Between the copper and the steel of a 460 V servo motor's stator, every slot needs insulation that stands an inverter supply and a winding at 130 °C. The slot runs 265 mm through the core; measured from the motor's axis it starts at a radius of 57.5 mm, 6.85 mm wide, and ends at 77 mm, 10.3 mm wide, with 3 mm corner radii at its bottom. It must take 14 conductors of five 1.12 mm wires, and a 1 mm thick wedge, 6.2 mm wide, is pushed in lengthwise to close it towards the bore. A motor has 36 slots, which makes 36,000 pieces a year.

Thickness is the main choice, since every tenth is lost to copper. At 0.3 mm, and with the wedge in, about 142 mm² remain for 14 x 4.9 = 69 mm² of copper, a fill of just over 48%.

The liner is polyester film faced with aramid paper, class F, which leaves a margin over 130 °C. A steel-rule die cuts a plain strip, and the strip is bent hot over a form with the slot's shape. It becomes a U that is open towards the bore, with the slot's 3 mm radius at its outer corners.

Both legs run up to the slot's start at 57.5 mm, so the wedge slides in between them and no wire can slip past its edge to the tooth.

The piece is 271 mm long. It stands 3 mm out of the core at each end, where the wires bend over the sharp edge of the last sheet.

The model, in build123d:

```python
"""Slot liner."""

import math
from build123d import *

LAMINATIONS, LAMINATION_T = 530, 0.5
CORE_L = LAMINATIONS * LAMINATION_T
SLOTS = 36
TOOTH_W = 3.2
SLOT_FROM = 57.5
SLOT_TO = 77
SLOT_R = 3
LINER_T = 0.3
LINER_CUFF = 3


def slope(angle, length):
    return length * math.tan(math.radians(angle))


def outline(corners, plane=Plane.XY):
    """A sketch through corners (x, y) or (x, y, radius)."""
    with BuildSketch(plane) as sketch:
        Polygon(*[corner[:2] for corner in corners], align=None)
        for radius in {corner[2] for corner in corners if len(corner) > 2}:
            spots = [Vector(corner[:2]) for corner in corners if corner[2:] == (radius,)]
            fillet([v for v in vertices() if any((Vector(v) - spot).length < 1e-6 for spot in spots)], radius)
    return sketch.sketch


SLOT_PITCH = 360 / SLOTS


def slot_half_width(x, inset=0):
    """The teeth have parallel flanks, so a slot widens outward."""
    return slope(SLOT_PITCH / 2, x) - (TOOTH_W / 2 + inset) / math.cos(math.radians(SLOT_PITCH / 2))


def slot_corners(start, inset=0):
    """A slot that lies along +X, from start outward, inside a lining of thickness inset."""
    end = SLOT_TO - inset
    near, far = slot_half_width(start, inset), slot_half_width(end, inset)
    return [(start, -near), (end, -far, SLOT_R - inset), (end, far, SLOT_R - inset), (start, near)]


LINER_L = CORE_L + 2 * LINER_CUFF

with BuildPart() as liner:
    with BuildSketch():
        add(outline(slot_corners(SLOT_FROM)))
        add(outline(slot_corners(SLOT_FROM - 1, LINER_T)), mode=Mode.SUBTRACT)
    extrude(amount=LINER_L)

result = liner.part
```
